A pool robot's trolley needs a cover over the rear of its frame, so that feet and cable don't catch on the tubes and the wheels don't throw water.

Datum: x from the middle plane, y rearward from the parked robot's centre, z from the floor.

- Rails: x ±208, top at z 72.9, each with a hole for a 4.2 screw at y 490.
- Uprights: 30 mm tube at (±238, 390), passing through.
- Frame braces: beside the rails at x ±222, up to z 132, y 345 to 500.
- Wheels: 176 mm across, 44 wide, centred at x ±300, y 563, z 88. They must come off sideways with the cover in place.
- Axle: 15 mm, right across at y 563, z 88, with 20 mm spacer tubes from x ±210 out to the wheels. Its lugs stand on the rails, up to z 102, y 539 to 587.
- The robot ends at y 300; the coiled cable hangs down to z 330, its plug to z 200.
- The whole trolley must pass an 800 mm door.
- Sun, chlorine, kicks.
- 2,500 a year.

One moulding joins an arched cover, two collars and two mudguards, so two screws hold it. PP shrugs off chlorine and gives under a kick, but plain PP turns brittle in the sun, so it must be a UV-stabilised grade. The wall is 3 mm, except on the arch's steep flanks between the rails and the mudguards: there the 3 mm is measured upright, and only 2 mm is left square to the face. Bring the flanks to 3 mm before the mould is made.

Each screw sits in a 16 mm well that reaches down to the rail, with a 3 mm floor under the head. The collars close round the uprights with a bore that narrows from 32.35 to 32 mm at z 173 and steady the cover's front to within 1 mm. The tubes stand 476 mm apart, and a PP moulding of that length can be 1 mm out: two bores of 30.35 mm would take up only 0.35 mm and bind, while these take up 2 mm. The collars' rims are 38.6 mm across, which leaves them a 3 mm wall. The screw holes are too tight: over their 416 mm the moulding can be 0.9 mm out, and two 4.6 mm holes round 4.2 mm screws take up only 0.4 mm. Make them 5.5 mm, which takes up 1.3 mm and still leaves the 8 mm heads a seat. The model below still has the 2 mm flanks and the 4.6 mm screw holes.

The mudguards clear the tyre by about 35 mm outward and 9 mm on the inner side. Their outer side is open to a 95 mm radius, 7 more than the wheel, so the wheel slides out. They reach x ±333, or 666 mm over all, which leaves room in the door.

The arch stands over the braces and falls toward the rear. Its walls lean 3°, so the deep shape leaves the core without slides.

CAD program (FreeCAD, mm):

```python
"""Caddy base."""

import math
import FreeCAD as App
import Part
from FreeCAD import Vector

WALL = 3
DRAFT = 1
SHUT_OFF = 3.2  # the lean of edges along which a mould's halves shut on each other
CLEAR = {2.9: 3.2, 3.5: 4, 4: 4.5, 4.2: 4.6, 5: 5.5, 6: 6.6}
UPRIGHT_X = 238
UPRIGHT_Y = 390
TUBE_D = 30
RAIL_X = 208
RAIL_D = 25
RAIL_Z = 60.4
CADDY_Y = 563
CADDY_R = 88
CADDY_BASE_Z, CADDY_BASE_FRONT, CADDY_BASE_SCREW_Y, COLLAR_Z = 78, 362, 490, 169
TOLERANCE = 1e-7  # of the booleans: the collars touch the front wall along a line
XY = App.Placement()
XZ = App.Placement(Vector(0, 0, 0), App.Rotation(Vector(1, 0, 0), 90))  # its z is -y
YZ = App.Placement(Vector(0, 0, 0), App.Rotation(Vector(1, 1, 1), 120))


def tan(degrees):
    return math.tan(math.radians(degrees))


def merged(shape):
    """The shape with neighbouring faces on the same surface made one."""
    unify = Part.ShapeUpgrade.UnifySameDomain(shape, True, True, True)
    unify.build()
    return unify.shape()


def outline(corners, inset=0, z=0, on=XY):
    """A closed wire at height z through corners (x, y, radius), moved inward by inset."""
    spots = [Vector(c[0], c[1], z) for c in corners]
    hand = math.copysign(1, sum(a.x * b.y - a.y * b.x for a, b in zip(spots, spots[1:] + spots[:1])))
    ends = []
    for k, (spot, corner) in enumerate(zip(spots, corners)):
        a, b = (spot - spots[k - 1]).normalize(), (spots[(k + 1) % len(spots)] - spot).normalize()
        turn = math.atan2(a.cross(b).z, a.dot(b))
        spot = spot + Vector(-a.y - b.y, a.x + b.x, 0) * (hand * inset / (1 + a.dot(b)))
        radius = max(corner[2] - inset * hand * math.copysign(1, turn), 0.4) if len(corner) > 2 and corner[2] else 0
        reach = radius * math.tan(abs(turn) / 2)
        middle = spot + (b - a).normalize() * (radius / math.cos(turn / 2) - radius) if radius else spot
        ends.append((on.multVec(spot - a * reach), on.multVec(middle), on.multVec(spot + b * reach), radius))
    edges = []
    for k, (start, middle, end, radius) in enumerate(ends):
        edges.append(Part.makeLine(ends[k - 1][2], start))
        if radius:
            edges.append(Part.Arc(start, middle, end).toShape())
    return Part.Wire(edges)


def rect(x0, x1, y0, y1):
    return [(x0, y0), (x1, y0), (x1, y1), (x0, y1)]


def centred(half_x, half_y):
    return rect(-half_x, half_x, -half_y, half_y)


def both(half):
    """An outline from its +x half."""
    return half + [(-c[0], *c[1:]) for c in reversed(half)]


def stacked(levels, on=XY):
    """A loft through levels (corners, z, inset)."""
    return Part.makeLoft([outline(corners, inset, z, on) for corners, z, inset in levels], True, True)


def prism(corners, z0, z1, draft=0, inset=0, on=XY):
    """An extrusion from z0 to z1 that narrows by draft on its way."""
    if draft:
        return stacked([(corners, z0, inset), (corners, z1, inset + tan(draft) * abs(z1 - z0))], on)
    return Part.Face(outline(corners, inset, z0, on)).extrude(on.Rotation.multVec(Vector(0, 0, z1 - z0)))


def peg(d, z0, z1, draft=0, at=(0, 0), on=XY):
    """A round boss or hole of diameter d at z0 that narrows by draft toward z1."""
    foot, high = on.multVec(Vector(at[0], at[1], z0)), abs(z1 - z0)
    way = on.Rotation.multVec(Vector(0, 0, math.copysign(1, z1 - z0)))
    if draft:
        return Part.makeCone(d / 2, d / 2 - tan(draft) * high, high, foot, way)
    return Part.makeCylinder(d / 2, high, foot, way)


def pegs(places, d, z0, z1, draft=0):
    return [peg(d, z0, z1, draft, at) for at in places]


def section(corners, on=XY):
    """A face through corners (r, z, radius), to be revolved about z."""
    return Part.Face(outline(corners, on=on * XZ))


def mirrored(shapes):
    """Features on the +x side and their images on the other."""
    return [*shapes, *(shape.mirror(Vector(0, 0, 0), Vector(1, 0, 0)) for shape in shapes)]


def fender(wall=0):
    """The mudguard over the +x wheel, as a whole round."""
    crown = [(0, 262 + wall), (104, 267 + wall, 0), (126 - wall, 270 + wall, 20 - wall), (126 - wall, 328 - wall, 24 - wall), (98, 333 - wall),
             (0, 338 - wall)]
    wheel = App.Placement(Vector(0, CADDY_Y, CADDY_R), YZ.Rotation)
    return section(crown, wheel).revolve(wheel.Base, Vector(1, 0, 0), 360)


def fender_openings():
    """The mudguard's open side and tail, on the +x side."""
    r, foot = 95, -30
    front = -r * tan(45 - SHUT_OFF / 2)
    side = [(r, foot, 0), (r, r, r - 0.01), (front, r, r - 0.01), (front - tan(SHUT_OFF) * (r - foot), foot, 0)]  # a round that runs out straight at the front
    return [prism([(CADDY_Y + y, CADDY_R + z, radius) for y, z, radius in side], 315, 400, on=YZ),
            prism([(CADDY_Y + 15, 0), (760, 0), (760, 215), (CADDY_Y + 62, 172), (CADDY_Y + 22, 150)], 0, 400, on=YZ)]


def caddy_base_body(wall=0):
    floor = CADDY_BASE_Z - wall
    arch = prism(both([(340, 60), (330, 98 - wall), (268, 104 - wall, 30), (215, 165 - wall, 160), (90, 200 - wall, 300)]), -700, -300, on=XZ)
    plan = both([(296, CADDY_BASE_FRONT, 10), (330, 478, 0), (280, 492, 0), (268, CADDY_Y + 14, 0)])
    hump = lambda r: [(268 - r, 60), (272 + r, 60), (270 + r, 98 + r, r - 1), (270 - r, 98 + r, r - 1)]
    swell = stacked([(hump(30), -355, wall), (hump(20), -480, wall)], XZ)
    swell = merged(swell.common([prism(rect(200, 340, CADDY_BASE_FRONT + 1, 470), floor, 220, 3, wall)], TOLERANCE))
    parts = [swell, peg(62 - 2 * wall, floor, COLLAR_Z - wall, 3, (UPRIGHT_X, UPRIGHT_Y + 3)), fender(wall)]
    slope = prism([(300, 60), (600, 60), (600, 112), (410, 204, 150), (300, 204)], -400, 400, inset=wall, on=YZ)
    body = merged(arch.common([slope], TOLERANCE))
    body = merged(body.common([prism(plan, floor, 220, 3, wall)], TOLERANCE))
    side = prism(rect(200, 400, 300, 800), floor, 300)
    for part in mirrored([merged(part.common([side], TOLERANCE)) for part in parts]):
        body = merged(body.fuse([part], TOLERANCE))
    return body


def caddy_base_openings():
    axle = prism([(CADDY_Y - 13, 60), (CADDY_Y + 40, 60), (CADDY_Y + 40, CADDY_R + 13), (CADDY_Y - 11, CADDY_R + 13, 10)], -275, 275, on=YZ)
    return mirrored([*fender_openings(), peg(30, -375, -300, at=(272, CADDY_BASE_Z), on=XZ)]) + [axle]


wells, rail_top = [(x, CADDY_BASE_SCREW_Y) for x in (-RAIL_X, RAIL_X)], RAIL_Z + RAIL_D / 2
uprights = [(x, UPRIGHT_Y) for x in (-UPRIGHT_X, UPRIGHT_X)]

base = merged(caddy_base_body().cut([caddy_base_body(WALL)], TOLERANCE))
well_room = merged(caddy_base_body(WALL / 2).fuse([prism(centred(250, 600), 70, 90)], TOLERANCE))
base = merged(base.fuse([well.common([well_room], TOLERANCE) for well in pegs(wells, 16, rail_top, 220, -DRAFT)], TOLERANCE))
base = merged(base.fuse(pegs(uprights, TUBE_D + 8.6, COLLAR_Z - 1, COLLAR_Z + 4, 2), TOLERANCE))
base = merged(base.cut(caddy_base_openings(), TOLERANCE))
base = merged(base.cut(pegs(uprights, TUBE_D + 2.35, COLLAR_Z - 6, COLLAR_Z + 4, DRAFT), TOLERANCE))  # 32 mm at the top, for a moulding that is 1 mm out
base = merged(base.cut(pegs(wells, 10.4, rail_top + WALL, 220, -DRAFT) + pegs(wells, CLEAR[4.2], rail_top, rail_top + WALL), TOLERANCE))

result = base
Part.show(result)
```
